The spray tank of a small crop drone hangs between its legs, with the battery on its back and the pump below. Measure from the middle, x across and y rearward.

- It holds 5 kg of spray liquid.
- It hangs from four feet with 6 mm holes at (±86.2, ±100).
- The legs are 18 mm tubes at y = ±100, leaning outward 19°. Level with the feet their centres are at x = ±129.
- The battery, 78 x 205 x 60 mm and 2 kg, lies lengthwise on top. Straps hold it down, but the tank must stop it sliding fore and aft.
- A pump plate with 6 mm holes at (±20, 14) and (±20, 56) is screwed on below.
- Necks: S55 x 5 to fill, S40 x 4 at the bottom. A deck above reaches forward to y = -131, and the camera on its front to y = -156. The filler must be clear of both.
- A hard landing pulls about 60 N at each foot.
- No leaks at the fixings. The maker can't build metal into the part while forming it. 200 a year.

A closed hollow body at 200 a year suits rotational moulding, in HDPE with a 3 mm wall.

The body is 248 mm wide, 261 mm long and 138 mm deep, with its corners cut back to pass the legs. Its straight upper part holds about 3.5 litres. Below that the sides taper for another 2 and lead the liquid towards the outlet. A nose carries the filler forward to y = -194, where a canister can reach it in front of the deck and the camera. The neck clears the camera by 10 mm.

The screws need metal threads, and a hole through the wall would leak. So the mould forms eight blind pockets, 5.6 mm wide and 9.5 mm deep, with the wall closed behind each. M4 inserts are heat-set in them afterwards. Their heads take the screws' load, so no plastic is squeezed, and the 6 mm holes in the neighbours absorb the moulding's scatter.

Two beads, 4 mm high, stop the battery with 1 mm to spare at each end. The necks are moulded shut with their threads, then cut open.

The model, in FreeCAD:

```python
"""Tank. The wall closes over each insert's pocket, so that only the two necks are open."""

import math
import FreeCAD as App
import Part
from FreeCAD import Vector

SIDES = (-1, 1)
CORNERS = [(-1, -1), (1, -1), (-1, 1), (1, 1)]


def sin(degrees):
    return math.sin(math.radians(degrees))


def cos(degrees):
    return math.cos(math.radians(degrees))


def four(x, y):
    return [(i * x, j * y) for i, j in CORNERS]


LEG_X, LEG_Y, SPLAY = 88, 100, 19
CLAMP_DOWN = 108
CLAMP_HOLE = -37
CLAMP_X = LEG_X + CLAMP_DOWN * sin(SPLAY)
POCKET_D = 5.6
POCKET_DEEP = 9.5
TANK_BOSS_D, TANK_BOSS = 16, 2  # under the clamps' feet
TANK_WALL, TANK_R, TANK_CREASE, TANK_DEEP = 3, 9, 64, 138
TANK_PLAN = [(88, -119), (115, -47), (115, 52), (88, 124)]  # half of the plan, inside the corner radius
TANK_KEEL = [(29, -50), (38, -26), (38, 38), (29, 62)]
NOSE_PLAN, NOSE_CHIN, NOSE_DROP = [(14, -222), (29, -205), (41, -100)], (-100, -76), 7
FILLER_Y, FILLER_D, FILLER_HIGH, FILLER_PITCH = -194, 55, 22, 5  # takes a canister cap S55 x 5
OUTLET_Y, OUTLET_D, OUTLET_HIGH, OUTLET_PITCH = -28, 40, 14, 4  # takes a canister cap S40 x 4
RIDGE = 1.5
CREST = 0.9
FLANK = 30
NECK_TURNS = 2
TANK_SCREWS, KEEL_SCREWS = four(CLAMP_X + CLAMP_HOLE, LEG_Y), [(x, y) for x in (-20, 20) for y in (14, 56)]
BATTERY_Y = 0
LIP_Y, LIP_HIGH, LIP_LENGTH = 111, 4, 56  # beads on the tank that stop the battery at both ends


def both(half):
    """A closed outline from its half at +x."""
    return [*half, *((-x, y) for x, y in reversed(half))]


def at(x, y, z, axis=Vector(0, 0, 1), angle=0):
    return App.Placement(Vector(x, y, z), App.Rotation(axis, angle))


def placed(shape, placement):
    return shape.transformed(placement.toMatrix())


def cylinder_down(radius, height):
    """A cylinder with its top at z = 0."""
    return Part.makeCylinder(radius, height, Vector(0, 0, -height))


def polyhedron(rings, bottom):
    """A solid from rings of corners, top ring first, closed by the bottom's outlines."""
    outlines = [rings[0], *bottom]
    for upper, lower in zip(rings, rings[1:]):
        for i in range(len(upper)):
            outlines.append([upper[i - 1], upper[i], lower[i], lower[i - 1]])
    faces = [Part.Face(Part.makePolygon([Vector(*p) for p in o + o[:1]])) for o in outlines]
    return Part.Solid(Part.Shell(faces))


def neck_thread(d, pitch, turns, play=0):
    """The turns of a neck's thread below its rim at z = 0. With play they are a cap's groove."""
    inner, outer, slope = d / 2 - RIDGE - 0.5, d / 2 + play, sin(FLANK) / cos(FLANK)
    half = lambda r: CREST / 2 + (d / 2 - r) * slope + play / 2
    section = Part.makePolygon([
        Vector(inner, 0, -half(inner)),
        Vector(outer, 0, -half(outer)),
        Vector(outer, 0, half(outer)),
        Vector(inner, 0, half(inner)),
        Vector(inner, 0, -half(inner)),
    ])
    helix = Part.Wire(Part.makeHelix(pitch, pitch, d / 2))
    turn = helix.makePipeShell([section], True, True)
    return [placed(turn, at(0, 0, -(n + 1.6) * pitch)) for n in range(turns)]


FILLER_RIM = at(0, FILLER_Y, FILLER_HIGH - NOSE_DROP)
OUTLET_RIM = at(0, OUTLET_Y, -TANK_DEEP - OUTLET_HIGH, Vector(0, 1, 0), 180)
NECKS = [(FILLER_RIM, FILLER_D, FILLER_HIGH, FILLER_PITCH), (OUTLET_RIM, OUTLET_D, OUTLET_HIGH, OUTLET_PITCH)]
INSERTS = [at(x, y, TANK_BOSS) for x, y in TANK_SCREWS] + [at(x, y, -TANK_DEEP, Vector(1, 0, 0), 180) for x, y in KEEL_SCREWS]


def tank_lip(r):
    """A bead with round ends along x, centred on x = y = 0."""
    z, x, k = LIP_HIGH - TANK_R, LIP_LENGTH / 2, r * cos(45)
    a, b, c, d = Vector(-x - r, 0, z), Vector(-x, -r, z), Vector(x, -r, z), Vector(x + r, 0, z)
    profile = Part.Wire([
        Part.Arc(a, Vector(-x - k, -k, z), b).toShape(),
        Part.LineSegment(b, c).toShape(),
        Part.Arc(c, Vector(x + k, -k, z), d).toShape(),
        Part.LineSegment(d, a).toShape(),
    ])
    return Part.Face(profile).revolve(Vector(0, 0, z), Vector(1, 0, 0), 360)


def tank_body(wall=0):
    """The tank from its top down, drawn in by wall."""
    keel = [(x, y, TANK_R - TANK_DEEP) for x, y in both(TANK_KEEL)]
    belly = polyhedron([[(x, y, z) for x, y in both(TANK_PLAN)] for z in (-TANK_R, -TANK_CREASE)] + [keel], [keel])

    top = -TANK_R - NOSE_DROP
    chin_y, chin_z = NOSE_CHIN
    under = [(x, y, chin_z if y == chin_y else top - 5) for x, y in both(NOSE_PLAN)]
    nose = polyhedron(
        [[(x, y, top) for x, y in both(NOSE_PLAN)], under],
        [under[:3], under[3:], [under[0], under[2], under[3], under[5]]],
    )

    r = TANK_R - wall
    body = belly.makeOffsetShape(r, 1e-4, inter=True).fuse(nose.makeOffsetShape(r, 1e-4, inter=True))
    lip = tank_lip(r)
    for j in SIDES:
        body = body.fuse(placed(lip, at(0, BATTERY_Y + j * LIP_Y, 0)))
    for rim, d, high, pitch in NECKS:
        body = body.fuse(placed(cylinder_down(d / 2 - RIDGE - wall, high + wall + 1), rim))
        if not wall:
            for turn in neck_thread(d, pitch, NECK_TURNS):
                body = body.fuse(placed(turn, rim))
    if not wall:
        boss = Part.makeCone(TANK_BOSS_D / 2, TANK_BOSS_D / 2 - TANK_BOSS, TANK_BOSS, Vector(0, 0, -TANK_BOSS))
        for place in INSERTS[:len(TANK_SCREWS)]:
            body = body.fuse(placed(boss, place))
        pocket = cylinder_down(POCKET_D / 2, POCKET_DEEP)
        for place in INSERTS:
            body = body.cut(placed(pocket, place))
    return body


dome = cylinder_down(POCKET_D / 2 + TANK_WALL, POCKET_DEEP + TANK_WALL)
dome = dome.makeFillet(TANK_WALL, [e for e in dome.Edges if e.BoundBox.ZMax < -POCKET_DEEP])

inside = tank_body(TANK_WALL)
for place in INSERTS:
    inside = inside.cut(placed(dome, place))

tank = tank_body().cut(inside)

result = tank
Part.show(result)
```
